Each mower has 18 small swinging arms that guide its knives, and each needs a bearing body behind the cutter bar: 720 a year.

The bar is a steel box section with 2 mm walls. The arm's pivot is vertical and stands 17 mm behind the bar's rear face; the next one is 44 mm along. The pin is 20 mm thick and 43.3 mm long between its head and the arm. It runs in two flanged bushes, 23 mm outside, with barrels of 15 mm and flanges of 1.5 mm. Leave about 0.3 mm of end play.

The arm presses on the knife with 140 N at 192 mm from the pivot, and swings about 5 degrees each way, 20 times a second. Soil, sap and grit are everywhere, so the bushes must be greased from behind.

The 140 N at 192 mm tips the pin with 27 N m. The middles of the bushes are 25 mm apart, so each sees about 1.1 kN, or 3.6 MPa. That is light; dirt is the real enemy.

The body is a plain round sleeve, 34 mm outside, so it touches the bar's flat face and can be welded along both flanks. It leaves 10 mm to its neighbour. Its length follows from the pin: 43.3 less two flanges and the play makes 40 mm.

The bushes fill 15 mm from each end. The 10 mm between them is a grease chamber, fed by an M6 nipple hole at mid-height on the rear. Grease works outward past the bushes and keeps grit out.

S355 turns and welds well. Welding onto a thin wall pulls a bore out of round, so the sleeve is turned with stock inside and reamed to 23 mm afterwards, then tapped and powder-coated. Bore, thread and end faces are masked for that: a coat of about 0.08 mm would keep the bushes out and take half of the end play.

CAD program (CadQuery, mm):

```python
"""Guide holder.

z runs up the pivot's axis from the sleeve's lower end and +x points to the rear; the bar's rear face lies at x = -17.
"""

import cadquery as cq

HOLDER_D = 34
HOLDER_BORE = 23
HOLDER_L = 40


def make_guide_holder():
    """Reamed after welding; the grease that goes in between its two bushes keeps the grit out."""
    holder = (
        cq.Workplane("XY")
        .circle(HOLDER_D / 2)
        .circle(HOLDER_BORE / 2)
        .extrude(HOLDER_L)
        .faces("|Z")
        .edges()
        .chamfer(0.5)
    )
    nipple = cq.Workplane("YZ", origin=(0, 0, HOLDER_L / 2)).circle(6 / 2).extrude(HOLDER_D)
    return holder.cut(nipple)


result = make_guide_holder()
```
